- Closes the open side of a thumb link over its steel lever and its sensor lead.
- Datum: the link's joint face, z = 0, and its centre line: an arc of 15 mm radius through 88 degrees, then 38.5 mm straight to a pivot.
- The link is 7.5 mm deep. Its round foot is centred 8.7 mm along the line.
- The lever, 4 mm wide, stands 0.52 mm above the joint face. It follows the centre line from the foot and ends 18.6 mm along.
- The lead has four 0.45 mm cores and enters at the foot. A 1.8 mm silicone sleeve, from 25 to 29 mm along, must be gripped. From 35 mm on, the lead drops into the link.
- The link's own lead groove lies 2.05 mm off the centre line, on the outside of the bend. In line with it a tongue, 1.1 mm wide and 0.5 mm high, stands on the joint face from 30.5 to 34.5 mm along and locates the strip.
- A 5.5 x 2.2 mm slot for a tie, lengthwise through the link, must stay open. Its centre is 26.3 mm along and 0.2 mm off the centre line, on the inside of the bend.
- The next link sweeps 13.2 mm round the pivot.
- No load beyond handling; 200 a year.

This is a lid, so I print it flat in PA12 and glue it on. It follows the link's 7.5 mm outline and round foot, and stops 16.5 mm short of the pivot, 3.3 mm clear of the next link's sweep.

The lead sets the thickness. Its groove is 2 mm deep and 1.6 mm wide, but 1.45 mm beside the slot, where it squeezes the 1.8 mm sleeve. With 1 mm of roof the strip is 3 mm thick. The groove runs out at the foot, where the lead enters, and closes 1 mm before the other end, since the lead has gone down into the link by then.

I set the groove 2.05 mm off the centre line to take the link's tongue, with 0.25 mm on each side. Carried on like that past the open slot, it would leave only 0.35 mm of nylon between groove and slot, and the squeezed sleeve presses on it. That is too thin: printed PA12 needs about 0.7 mm. The slot has to stay in line with the link's, so the groove gives way: from 22.55 to 30.05 mm along it is 1.45 mm wide and lies 0.275 mm farther out. That leaves 0.7 mm of nylon on each side of it. The sleeve still has room to flatten: its full round is 2.5 mm², and the groove there has 2.9 mm². A shallow pocket, 0.77 mm deep, clears the lever by 0.25 mm.

CAD program (build123d, mm):

```python
"""Thumb strip. Its joint face is z = 1 here; the origin is the lever's axis, and the link's centre line starts at x = 2, y = 3.7 toward +Y."""

import math
from typing import NamedTuple
from build123d import *

PLAY = 0.25  # round whatever lies or moves in an unmachined nylon pocket
LEVER_STOPS = (-38, 86.5)
LEVER_THICK = 3.04
LEVER_WIDTH = 4
LEVER_HUB_R = 2.75
LEVER_TAIL = 6  # a lever runs on past its second screw
THUMB_HEEL, HEEL_R = 25, 7.6  # angle and radius of the heel by which the thumb's lever meets its stop that much sooner
MIDDLE_STOP, MIDDLE_SET = 81, 0.4  # the middle and ring fingers' levers have a heel that stops them at this angle, short of the cover's edge, and carry their links this far forward
LINK_HALF, LINK_FACE, LINK_ROUND = 4, 1, 2.5  # a root link lies from -4 to 1, its strip from 1 to 4
GROOVE, GROOVE_Z = 1.6, (-1.3, 3)  # a root link's wire way
TIE_SLOT = (5.5, 2.2)
NECK, NECK_SIDES = (22.55, 30.05), (-3.05, -1.6)  # along and beside the centre line: past the tie slot the groove is narrower and farther out, with 0.7 of nylon on each side


class Linkage(NamedTuple):
    start: tuple  # x, y and heading of the root link's centre line
    runs: tuple  # its stretches: a length, or a radius and an angle (to the left)
    depth: float
    foot: float  # along the centre line: the middle of its round end,
    screws: tuple  # its two screws,
    slot: float  # its tie slot,
    strip_gap: float  # and how far before the hub its strip ends
    groove: float  # offset of the wire groove
    span: float  # outer link: between its hubs,
    arch: tuple  # height of its inner and outer edge, radius of the outer
    bend: tuple  # its angle to the root link's X axis at the two stops
    tip: tuple  # the tip link's angle at its two stops


LONG = Linkage((0, 0, 0), (36, (44, -106)), 7, 13, (12, 16), 91, 14, 0, 71, (5.6, 12.5, 54), (-170.5, -112), (-143, 112.2))
MIDDLE = LONG._replace(start=(0, -MIDDLE_SET, 0))  # the long links, as the middle levers carry them
THUMB = Linkage((2, 3.7, 90), ((15, 88), 38.5), 7.5, 8.7, (7, 10.6), 26.3, 16.5, -2.05, 56, (4, 10.1, 60), (40, 113), (-146, 111.5))
ADD = Mode.ADD
CUT = Mode.SUBTRACT


def polar(radius, angle, about=(0, 0)):
    return about[0] + radius * math.cos(math.radians(angle)), about[1] + radius * math.sin(math.radians(angle))


def bearing_of(a, b):
    return math.degrees(math.atan2(b[1] - a[1], b[0] - a[0]))


def disc(radius, at=(0, 0)):
    with BuildSketch() as sketch, Locations(at):
        Circle(radius)
    return sketch.sketch


def plate(x0, x1, y0, y1, radius=0):
    with BuildSketch() as sketch, Locations(((x0 + x1) / 2, (y0 + y1) / 2)):
        RectangleRounded(abs(x1 - x0), abs(y1 - y0), radius) if radius else Rectangle(abs(x1 - x0), abs(y1 - y0))
    return sketch.sketch


def oblong(a, b, width):
    with BuildSketch() as sketch, Locations(((a[0] + b[0]) / 2, (a[1] + b[1]) / 2)):
        SlotCenterToCenter(math.dist(a, b), width, rotation=bearing_of(a, b))
    return sketch.sketch


def figure(*steps):
    """A closed outline: each step is the next corner, or a point on an arc and that arc's end."""
    with BuildSketch() as sketch:
        with BuildLine():
            here = steps[0]
            for step in (*steps[1:], steps[0]):
                if isinstance(step[0], tuple):
                    ThreePointArc(here, *step)
                    here = step[1]
                elif math.dist(here, step) > 1e-6:
                    Line(here, step)
                    here = step
        make_face()
    return sketch.sketch


def layer(sketch, start, end, mode=ADD, plane=Plane.XY):
    """Extrudes a sketch between two heights above a plane."""
    return extrude(plane.offset(start).location * sketch, end - start, dir=plane.z_dir, mode=mode)


def stretches(link):
    """Length and curvature of each stretch of a root link."""
    return [(run[0] * math.radians(abs(run[1])), math.copysign(1 / run[0], run[1])) if isinstance(run, tuple) else (run, 0) for run in link.runs]


def length_of(link):
    return sum(length for length, _ in stretches(link))


def station(link, distance):
    """Point and heading at a distance along a root link's centre line."""
    *point, heading = link.start
    runs = stretches(link)
    for k, (length, curve) in enumerate(runs):
        step = distance if k == len(runs) - 1 else min(distance, length)
        turn = math.degrees(step * curve)
        point = polar(2 * math.sin(step * curve / 2) / curve if curve else step, heading + turn / 2, point)
        heading, distance = heading + turn, distance - step
    return point, heading


def along(link, distance, left=0):
    point, heading = station(link, distance)
    return polar(left, heading + 90, point)


def band(link, start, end, right, left):
    """A ribbon beside a root link's centre line."""
    first, curve = stretches(link)[0]
    marks = [start, *([first] if start < first < end else []), end]

    def edge(ends, offset):
        curved = lambda a, b: bool(curve) == ((a + b) / 2 < first)
        return [(along(link, (a + b) / 2, offset), along(link, b, offset)) if curved(a, b) else along(link, b, offset) for a, b in zip(ends, ends[1:])]

    return figure(along(link, start, right), *edge(marks, right), along(link, end, left), *edge(marks[::-1], left))


def on_link(link, distance):
    point, heading = station(link, distance)
    return Pos(*point) * Rot(0, 0, heading)


def lever_heading(link):
    """The direction of a lever's arm, and of the flat that it shares with its shaft and gear."""
    return bearing_of((0, 0), along(link, link.screws[0] - 2))


def lever_outline(link, play=0):
    half, knee, end = LEVER_WIDTH / 2 + play, link.screws[0] - 2, link.screws[1] + LEVER_TAIL
    heels = {THUMB: lever_heading(THUMB) - THUMB_HEEL, MIDDLE: LEVER_STOPS[1] - MIDDLE_STOP}
    with BuildSketch() as sketch:
        Circle(LEVER_HUB_R)
        add([oblong((0, 0), along(link, knee), 2 * half), band(link, knee, end, -half, half), disc(half, along(link, end))])
        if link in heels:
            add(Rot(0, 0, heels[link]) * plate(0, 2 * HEEL_R, -half, half) & disc(HEEL_R))
    return sketch.sketch


def rounded_bar(link, end, face, back):
    """A root link's bar between two heights, with its round foot; the edge away from the skin is rounded at the back."""
    half = link.depth / 2
    with BuildPart() as part:
        layer(band(link, link.foot - half - 0.5, end, -half, half), min(face, back), max(face, back))
        marks = [Vector(*along(link, distance, half), back) for distance in (link.foot, end - 1)]
        fillet([edge for edge in part.edges() if any(edge.distance_to(mark) < 0.01 for mark in marks)], LINK_ROUND)
        layer(on_link(link, link.foot) * figure((0, -half - 0.01), ((-half, 0), (0, half + 0.01)), (0, 2 * half), (-3 * half, 2 * half), (-3 * half, -2 * half), (0, -2 * half)), -LINK_HALF, LINK_HALF, CUT)
    return part.part


def tie_slot(link):
    length, width = TIE_SLOT
    if link is THUMB:
        layer(on_link(link, link.slot) * plate(-length / 2, length / 2, -width / 2 + 0.2, width / 2 + 0.2, 0.5), -LINK_HALF, LINK_HALF, CUT)
    else:
        layer(on_link(link, link.slot) * Rot(0, 0, 0 if link is LONG else -14) * plate(-length / 2, length / 2, -link.depth, link.depth), LINK_FACE - width, LINK_FACE, CUT)


link = THUMB

end = length_of(link) - link.strip_gap
with BuildPart() as part:
    add(rounded_bar(link, end, LINK_FACE, LINK_HALF))
    layer(lever_outline(link, PLAY), LINK_FACE, LEVER_THICK / 2 + PLAY, CUT)
    sides = link.groove - GROOVE / 2, link.groove + GROOVE / 2
    for stretch in ((link.foot - link.depth, NECK[0], *sides), (*NECK, *NECK_SIDES), (NECK[1], end - 1, *sides)):
        layer(band(link, *stretch), LINK_FACE, GROOVE_Z[1], CUT)
    if link is THUMB:
        tie_slot(link)
    else:
        layer(figure((link.foot - 4, 0), (link.foot, 0), (link.foot, GROOVE / 2), (link.foot - 2.5, 3.2), (link.foot - 4, 3.2)), LINK_FACE, GROOVE_Z[1], CUT)  # the lead bends out here
        for distance in link.screws:
            layer(disc(0.7, along(link, distance)), LINK_FACE, LINK_HALF, CUT)

result = part.part
```
